Twelve coils are wound straight onto a 200 V stator. One of these parts lies on each end of the stack, between copper and iron. 6,000 a year.

Measured from the axis and from the stack's end face:
- Stack: bore 39 mm, outside 76; twelve teeth 6 mm wide, slots out to a diameter of 68, tooth shoes inward of 21.2. Four 2 mm holes on a 71.8 mm circle, at 45° to the axes.
- Slot liners of 0.25 mm paper stand 2 mm out of each slot and need backing.
- Creepage from copper to iron: 2 mm.
- Windings lie between 21.7 and 32.2 mm from the axis; their end turns are 2 mm high at the inner edge, rise to 3.6 at the outer, and must not slip toward the rotor, 38 mm across.
- At one end a round board, 68 mm across with one flat 30 mm from the axis, lies 6 mm from the stack and must be held level and central.
- Frame bore: 75 mm.
- Wire tension during winding, then resin and motor heat.

A 2 mm plate repeats the stator's slots, so it backs the liners right to their ends and gives the 2 mm of creepage. It runs from 39.4 to 74 mm, clear of rotor and frame.

On each tooth a guard, 7 mm wide and 1.1 thick, stands 5 mm above the stack at 19.8 mm from the axis. It keeps the wire from sliding inward: the end turns beside it reach only 2 + 2 = 4 mm.

At their outer edge the end turns reach 2 + 3.6 = 5.6 mm, so the board rests at 6 mm on small ledges. There are twelve, one behind each coil; the board's flat leaves two of them bare, and the other ten carry it. The ring wall behind them is 68.4 mm inside and 6.6 high, which centres the board. One shape serves both ends, and one mould makes it.

Four tapered pegs of 1.85 mm drop into the stack's holes and hold the part in line while the first coil is wound.

PBT-GF30 V0 stands the heat, stays stiff under the wire and resists fire. The tool parts at the face on the stack, and the ring wall, guards and ledges have 1° of draft.

The part in FreeCAD (millimetres):

```python
"""Insulator. It repeats the stator's slots, so that it backs the ends of the liners."""

import math
import FreeCAD as App
import Part
from FreeCAD import Vector

DRAFT = 1  # degrees, ring wall, guards and ledges
CORE_DRAFT = 2  # degrees, the plate's rim and the pegs
STATOR_BORE = 39
SLOTS = 12
TOOTH_W, YOKE_D, SHOE_Y, SLOT_OPENING, SLOT_R = 6, 68, 21.2, 2, 0.4
PEG_PCD = 71.8
PEG_D = 1.85
PEG_H = 2
PEGS = 4
LINER_T = 0.25
INSULATOR_T, INSULATOR_D, INSULATOR_BORE = 2, 74, 39.4  # the liners run on through both insulators: 2 of creepage from copper to iron
GUARD_H, GUARD_T, GUARD_W, GUARD_Y = 5, 1.1, 7, 19.8
WALL_INSIDE_D, WALL_D, WALL_H = 68.4, 70.8, 6.6
REST_Y, REST_W, REST_H = 33, 2, 6  # a rest for the connection board behind each coil
ORIGIN = Vector(0, 0, 0)
X_AXIS = Vector(1, 0, 0)
Z_AXIS = Vector(0, 0, 1)


def polar(diameter, angle):
    return diameter / 2 * math.cos(math.radians(angle)), diameter / 2 * math.sin(math.radians(angle))


def turns(shape, angles):
    return [shape.rotated(ORIGIN, Z_AXIS, a) for a in angles]


def lean(height, angle=CORE_DRAFT):
    """What draft adds to a diameter over that height."""
    return 2 * height * math.tan(math.radians(angle))


def half_section(rows):
    """The face of a turned outline, in the XZ plane."""
    points = [Vector(d / 2, 0, z) for d, z in rows]
    return Part.Face(Part.makePolygon(points + points[:1]))


TOOTH_ANGLES = [360 * (k + 0.5) / SLOTS for k in range(SLOTS)]
PEG_HOLES = [polar(PEG_PCD, 360 * (k + 0.5) / PEGS) for k in range(PEGS)]


def slot():
    """The winding room between the tooth on +y and the next one."""
    half = math.radians(180 / SLOTS)
    radius = YOKE_D / 2
    # drawn astride +y, then turned into place
    inner_x = (SHOE_Y * math.sin(half) - TOOTH_W / 2) / math.cos(half)
    outer_angle = half - math.asin(TOOTH_W / 2 / radius)
    outer_x, outer_y = radius * math.sin(outer_angle), radius * math.cos(outer_angle)
    a, b = Vector(-inner_x, SHOE_Y, 0), Vector(inner_x, SHOE_Y, 0)
    c, d = Vector(outer_x, outer_y, 0), Vector(-outer_x, outer_y, 0)
    outline = Part.Wire([
        Part.LineSegment(a, b).toShape(),
        Part.LineSegment(b, c).toShape(),
        Part.Arc(c, Vector(0, radius, 0), d).toShape(),
        Part.LineSegment(d, a).toShape()])
    room = Part.Face(outline).extrude(Vector(0, 0, INSULATOR_T))
    corners = [e for e in room.Edges if abs(e.BoundBox.ZLength - INSULATOR_T) < 0.01]
    room = room.makeFillet(SLOT_R + LINER_T, corners)
    return room.rotated(ORIGIN, Z_AXIS, 180 / SLOTS)


def slot_opening():
    opening = Part.makeBox(SLOT_OPENING, 4, INSULATOR_T, Vector(-SLOT_OPENING / 2, STATOR_BORE / 2 + 1 - 2, 0))
    return opening.rotated(ORIGIN, Z_AXIS, 180 / SLOTS)


def drafted_block(y, depth, width, height):
    """A block on the plate, from radius y outwards along +x, with draft on its four sides."""
    inset = lean(height - INSULATOR_T, DRAFT) / 2
    block = Part.makeWedge(
        y, INSULATOR_T, -width / 2, -width / 2 + inset, y + inset,
        y + depth, height, width / 2, width / 2 - inset, y + depth - inset)
    return block.rotated(ORIGIN, X_AXIS, 90)  # the wedge narrows along y: stand it up


insulator = half_section([
    (INSULATOR_BORE, 0), (INSULATOR_D, 0), (INSULATOR_D - lean(INSULATOR_T), INSULATOR_T), (WALL_D, INSULATOR_T), (WALL_D - lean(WALL_H - INSULATOR_T, DRAFT), WALL_H),
    (WALL_INSIDE_D + lean(WALL_H - INSULATOR_T, DRAFT), WALL_H), (WALL_INSIDE_D, INSULATOR_T), (INSULATOR_BORE, INSULATOR_T)]).revolve(ORIGIN, Z_AXIS, 360)

insulator = insulator.cut(turns(slot().fuse(slot_opening()), TOOTH_ANGLES))

additions = []
for y, depth, width, height in ((GUARD_Y, GUARD_T, GUARD_W, GUARD_H), (REST_Y, (WALL_INSIDE_D + WALL_D) / 4 - REST_Y, REST_W, REST_H)):
    additions += turns(drafted_block(y, depth, width, height), TOOTH_ANGLES)
for x, y in PEG_HOLES:
    additions.append(Part.makeCone((PEG_D - lean(PEG_H)) / 2, PEG_D / 2, PEG_H, Vector(x, y, -PEG_H)))

result = insulator.multiFuse(additions).removeSplitter()
Part.show(result)
```
